Housing for a crawler's worm drive, 300 a year. Datum: axle centre; x back, y up, z across.

- Worm wheel 106 mm across, on the axle. Bearing caps: 115.94 mm spigots, 8 mm deep, on faces at z ±40, six M5 screws on 128 mm, the first 30° up from x.
- Worm along x at y 65: bearings 47 mm outside, between x ±56, fitted from the front; front cap at x -68, M5 at ±21 mm square.
- Gearhead face at x 92: 40 mm pilot, M5 at ±30.5 mm square, O-ring 46 x 2.
- Side plates on z ±40: M8 at x 81, y -22, 22, 84; 6 mm pins at y 0, 53.
- Magnet hangers on x ±68: tongues 7.9 high, 2.8 deep, from y -49; M6 at y -56, z ±10. Each pulls down 2.65 kN.
- Room: y -73 to 118.

Axle torque peaks at 450 N m, worm thrust at 9.2 kN. It holds fluid grease, needs a filler for an M10 plug 10 mm long and an M10 lifting thread at x -4, under a 38 mm hole in the cover, and works in salt water.

Two crossed bores 65 mm apart decide how the gears mesh, so I want them cut from one solid piece. I mill it from 6061, 80 mm across.

The gear room is a plain 116 mm bore right through, 5 mm clear of the wheel all round. Both cap spigots fit the same bore, which keeps the axle's bearings in line. The worm's 47 mm bore runs in from the front and stops at x 56, where it steps down to 40.5 mm; that shoulder takes the thrust one way and the front cap the other. The gearhead's face has an O-ring groove.

Grooves 8 mm high and 3 mm deep carry the magnet hangers: 2,650 / (80 x 2.8) = 12 MPa, so their screws bear no shear.

Weight comes out where no load runs. A stepped pocket underneath leaves 5 mm round the gear room, and three recesses in each flank, 12 mm deep, leave 6 mm beside the worm. The filler sits at axle height in front, and the lifting thread in the raised crown. A DIN 580 eye has 17 mm of thread: over a thread 15 mm deep its collar would stand 2 mm off the crown, and an angled pull could bend it. So the thread goes 17.5 mm deep in a 20 mm hole, which leaves 1.9 mm between the drill's point and the worm's bore.

Bare 6061 pits in salt water, soonest at the O-rings and round stainless screws. So the housing is hard-anodised, 0.02 mm thick. Half of that grows out of the metal and closes a bore by 0.02 mm, which would pinch the worm's bearings. Both bores are therefore cut, and drawn, 0.02 mm larger: 116.02 and 47.02 mm.

The part in build123d (millimetres):

```python
"""Gear housing. x runs back, y up from the axle, z across the module.

The direction names only stand for axes here: RIGHT points back, BACK up and UP across.
HOUSING_SCREWS, HOUSING_PINS, BLOCK_SCREW and TONGUE_Z give heights above the hull, where the axle lies at AXLE_Z.
"""

from math import cos, radians, sin
from build123d import *

SIDES = (-1, 1)
LEAD_IN = 0.5
POCKET_R = 6.5  # corners of the pockets underneath
PITCH = {3: 0.5, 4: 0.7, 5: 0.8, 6: 1, 8: 1.25, 10: 1.5, 12: 1.75}  # ISO metric coarse
AXLE_Z = 152
CENTRES = 65
WORM_BEARING_Y = (41, 56)
HALF_W, HOUSING_Y, HOUSING_BACK, GEAR_ROOM_D, WORM_BORE = 40, 68, 92, 116.02, 47.02  # both bores as cut; hard anodising closes them by 0.02
CAP_PCD = 128
WORM_CAP_SCREW = 21
GEARHEAD_SCREW = 30.5
GEARHEAD_PILOT = 40
GEARHEAD_RING = 46
GEARHEAD_HOLE = GEARHEAD_PILOT + 0.5  # the size 60 gearhead centres itself in the worm
GROOVE = (2.6, 1.55)
HOUSING_SCREWS = [(81, 130), (81, 174), (81, 236)]
HOUSING_PINS = [(81, 152), (81, 205)]
PLATE_PIN_D = 6
TOP_HOLE = (-4, 38)
BLOCK_SCREW = (10, 96)
TONGUE_Z = 103
TONGUE = (8, 3)
ON_Z = (Align.CENTER, Align.CENTER, Align.MIN)
UP, DOWN, RIGHT, LEFT, BACK, FRONT = (0, 0, 1), (0, 0, -1), (1, 0, 0), (-1, 0, 0), (0, 1, 0), (0, -1, 0)


def at(point, way=UP, x=None):
    """A place whose z axis points along way."""
    return Plane(point, x_dir=x or (BACK if way[0] else RIGHT), z_dir=way).location


def corners(x, y, z=0):
    return [(i * x, j * y, z) for i in SIDES for j in SIDES]


def ring_of(radius, count, z=0, start=0):
    return [(radius * cos(radians(start + 360 * k / count)), radius * sin(radians(start + 360 * k / count)), z) for k in range(count)]


def drill(points, way, d, depth):
    with Locations(*[at(p, way) for p in points]):
        Cylinder(d / 2, depth, align=ON_Z, mode=Mode.SUBTRACT)


def tap(points, way, d, depth, pitch=None):
    """A blind thread over its tap drill."""
    pitch = pitch or PITCH[d]
    drill(points, way, d, depth)
    drill(points, way, round(d - pitch + 0.01, 1), depth + 2 * pitch)


def lead_in(points, way, d, size=LEAD_IN):
    with Locations(*[at(p, way) for p in points]):
        Cone(d / 2 + size, d / 2, size, align=ON_Z, mode=Mode.SUBTRACT)


def outline(points, plane=Plane.XY, radius=0):
    with BuildSketch(plane) as sketch:
        with BuildLine():
            Polyline(*points, close=True)
        make_face()
        if radius:
            fillet(sketch.vertices(), radius)
    return sketch.sketch


def slab(width, length, radius, z, height, centre=(0, 0), mode=Mode.ADD):
    with BuildSketch(Plane.XY.offset(z)) as sketch:
        with Locations(centre):
            RectangleRounded(width, length, radius)
    extrude(sketch.sketch, height, mode=mode)


CAP_SCREWS, RECESSES = ring_of(CAP_PCD / 2, 6, start=30), [(x, CENTRES + 19) for x in (-41, 0, 41)]
RECESS_DEEP, HOUSING_STEP, HOUSING_LOW, BACK_ROOM = 12, -33, -70, (26, 22)
SOLE_POCKETS = [(0, 76, 46, 7), *[(s * 38, 18, 66, 14) for s in SIDES]]  # place, length, width and depth in the underside, which keep 5 round the gear room

top, crown, step = CENTRES + 36, CENTRES + 48, HOUSING_STEP
with BuildPart() as housing:
    extrude(outline([(-HOUSING_Y, HOUSING_LOW), (HOUSING_Y, HOUSING_LOW), (HOUSING_Y, step), (HOUSING_BACK, step), (HOUSING_BACK, top), (40, top), (20, crown), (-20, crown), (-40, top), (-HOUSING_Y, top)]), HALF_W, both=True)
    fillet(housing.edges().filter_by(Axis.Z).filter_by(lambda e: (round(abs(e.center().X)), round(e.center().Y)) in ((40, top), (20, crown))), 12)
    with BuildSketch(Plane((HOUSING_Y, step, 0), x_dir=BACK, z_dir=RIGHT)):
        RectangleRounded(2 * (BACK_ROOM[0] - step), 2 * BACK_ROOM[1], 9)
    extrude(amount=HOUSING_BACK - HOUSING_Y, mode=Mode.SUBTRACT)
    for x, length, width, depth in SOLE_POCKETS:
        with BuildSketch(Plane((x, HOUSING_LOW, 0), x_dir=RIGHT, z_dir=BACK)):
            RectangleRounded(length, width, POCKET_R)
        extrude(amount=depth, mode=Mode.SUBTRACT)
    drill([(0, 0, HALF_W)], DOWN, GEAR_ROOM_D, 2 * HALF_W)
    for s in SIDES:
        face, way = s * HALF_W, (0, 0, -s)
        lead_in([(0, 0, face)], way, GEAR_ROOM_D, 1)
        for place in RECESSES:
            slab(37, 21, 7, face, -s * RECESS_DEEP, place, Mode.SUBTRACT)
        tap([(x, y, face) for x, y, _ in CAP_SCREWS], way, 5, 12)
        tap([(y, z - AXLE_Z, face) for y, z in HOUSING_SCREWS], way, 8, 12)
        drill([(y, z - AXLE_Z, face) for y, z in HOUSING_PINS], way, PLATE_PIN_D, 12)
        with Locations((s * HOUSING_Y, TONGUE_Z + TONGUE[0] / 2 - AXLE_Z, 0)):
            Box(2 * TONGUE[1], TONGUE[0], 2 * HALF_W, mode=Mode.SUBTRACT)
        tap([(s * HOUSING_Y, BLOCK_SCREW[1] - AXLE_Z, k * BLOCK_SCREW[0]) for k in SIDES], (-s, 0, 0), 6, 14)
    drill([(-HOUSING_Y, CENTRES, 0)], RIGHT, WORM_BORE, HOUSING_Y + WORM_BEARING_Y[1])
    lead_in([(-HOUSING_Y, CENTRES, 0)], RIGHT, WORM_BORE, 1)
    drill([(HOUSING_BACK, CENTRES, 0)], LEFT, GEARHEAD_HOLE, HOUSING_BACK - WORM_BEARING_Y[1])
    lead_in([(HOUSING_BACK, CENTRES, 0)], LEFT, GEARHEAD_HOLE)
    with BuildSketch(Plane((HOUSING_BACK, CENTRES, 0), z_dir=LEFT)):
        Circle((GEARHEAD_RING + 2 + GROOVE[0]) / 2)
        Circle((GEARHEAD_RING + 2 - GROOVE[0]) / 2, mode=Mode.SUBTRACT)
    extrude(amount=GROOVE[1], mode=Mode.SUBTRACT)
    tap([(-HOUSING_Y, CENTRES + a, b) for a, b, _ in corners(WORM_CAP_SCREW, WORM_CAP_SCREW)], RIGHT, 5, 12)
    tap([(HOUSING_BACK, CENTRES + a, b) for a, b, _ in corners(GEARHEAD_SCREW, GEARHEAD_SCREW)], LEFT, 5, 10)
    drill([(-HOUSING_Y, 0, 0)], RIGHT, 10, 16)  # filler for the fluid grease: an M10 thread right through the wall, drawn plain
    for size in ((10, 17.5), (8.5, 20)):  # M10 for a lifting eye with 17 of thread; the hole stops short of the worm's bore
        drill([(TOP_HOLE[0], crown, 0)], FRONT, *size)

result = housing.part
```
